A hollow motor shaft turns the base joint of an industrial arm at up to 4,000 rpm and 16 N m, round a cable tube 40 mm across. Positions are from the gear's rear face, plus toward the gear. It drives a gear cam (bore 48 mm with a flat, 3 to 23) and ends in a 45 mm lip seal at 32 to 36. Another seal, for 50 mm, lies at −2.8 to 1.2. Bearings 50 × 65 × 7 begin at −10 and −66. A magnet ring of 72 mm bore fills −51.5 to −17.5. Behind come a brake disc (49 mm bore, −82 to −71) and a resolver rotor (48 mm, −106 to −94), both with flats. All three flats lie 23.2 mm from the axis. Grease must stay in the gear; 2,000 a year.

The cable tube sets the inside: a 42 mm bore leaves 1 mm all round. Everything else is a stack of steps on one turned shaft of steel C45, 141 mm long.

Both bearing journals are 50.01 mm, a light press. The front one runs on under the seal, so it is hardened and ground there, as is the 45 mm nose. Collars of 54.5 mm stop the bearings' inner rings. A 75 mm collar stops the magnets, which slide on from the rear over a 71.95 mm seat with room for adhesive.

From the rear journal the steps only get smaller, to 48.95 and 47.95 mm, so brake disc and resolver rotor pass on in turn. They share one milled flat, and the gear cam has its own. Flats suit this thin wall better than keyways: about 2.2 mm of steel remains, and 16 N m puts only some 2 MPa of shear into it.

The part in OpenSCAD (millimetres):

```openscad
// Axis 1 rotor shaft.

$fn = 192;

GLUE_GAP = 0.05;
BEARING_FIT = 0.01;  // of a bearing's inner ring on the shaft, about k6
WINDING_GAP = 2.5;  // of air between the end windings and any metal
FLAT_DEEP = 0.8;
eps = 0.01;

// Reducer
reducer_shaft = 48;
reducer_depth = 26;
output_back = 10;  // the rear face of the reducer's output, from which its flexspline hangs
wave_width = 20;
bore_seal = 45;

// Module
stack = 30;
overhang = 7;
rotor = 72;
bearing = [50, 65, 7];
bore = 42;
brake_width = 22;
resolver_width = 14;

// Rearward from the reducer: back of the front wall, stator's shoulder, housing's end, shield's back, brake's back and resolver's back
wall = -bearing[2] - 3;
shoulder = wall - overhang - WINDING_GAP;
end = shoulder - stack - overhang - WINDING_GAP - 2;
shield = end - bearing[2] - 2;
brake = shield - brake_width;
resolver = brake - resolver_width;

// Diameter, front and rear of each step: wave generator, journal, two collars, rotor, spacer, journal, brake, resolver
rotor_end = shoulder - stack - 2;
collar = bearing[0] + 0.3 * (bearing[1] - bearing[0]);
journal = bearing[0] + BEARING_FIT;
seats = [
    [reducer_shaft - GLUE_GAP, 3 + wave_width, 3],
    [journal, 3, wall],
    [collar, wall, shoulder + 4],
    [rotor + 3, shoulder + 4, shoulder + 2],
    [rotor - GLUE_GAP, shoulder + 2, rotor_end],
    [collar, rotor_end, end + 2],
    [journal, end + 2, shield - 1],
    [bearing[0] - 1 - GLUE_GAP, shield - 1, brake - 2],
    [bearing[0] - 2 - GLUE_GAP, brake - 2, resolver]
];

// The end of a hollow shaft, which runs in a seal in the reducer's output
nose_front = reducer_depth + output_back - 0.6;
nose_rear = 3 + wave_width;

// From the axis to the flat that drives the wave generator, and to the one that brake disc and resolver rotor share
front_flat = reducer_shaft / 2 - FLAT_DEEP;
rear_flat = bearing[0] / 2 - 1 - FLAT_DEEP;

// A half section (r, z) with those corners chamfered.
function eased(profile, corners, size) =
    let (n = len(profile))
    [for (k = [0 : n - 1])
        let (p = profile[k], chamfered = len([for (c = corners) if (c == k) c]) > 0)
        each (chamfered
            ? [for (q = [profile[(k + n - 1) % n], profile[(k + 1) % n]]) p + (q - p) * size / norm(q - p)]
            : [p])];

module rotor_shaft_section() {
    steps = eased([
        [bore / 2, nose_rear],
        for (s = seats) each [[s[0] / 2, s[1]], [s[0] / 2, s[2]]],
        [bore / 2, resolver]
    ], [1, 3, 10, 14, 16, 18], 0.25);

    polygon([
        [bore / 2, nose_front],
        [bore_seal / 2 - 0.7, nose_front],
        [bore_seal / 2, nose_front - 1.2],
        [bore_seal / 2, nose_rear],
        for (k = [1 : len(steps) - 1]) steps[k]
    ]);
}

// Takes away what lies beyond x, from z0 up to z1.
module flat(x, z0, z1) {
    translate([x - GLUE_GAP / 2, -22, z0])
        cube([13 + GLUE_GAP / 2, 44, z1 - z0]);
}

difference() {
    rotate_extrude() rotor_shaft_section();
    flat(front_flat, seats[0][2], seats[0][1] + eps);
    flat(rear_flat, resolver - 1, seats[7][1]);
}
```
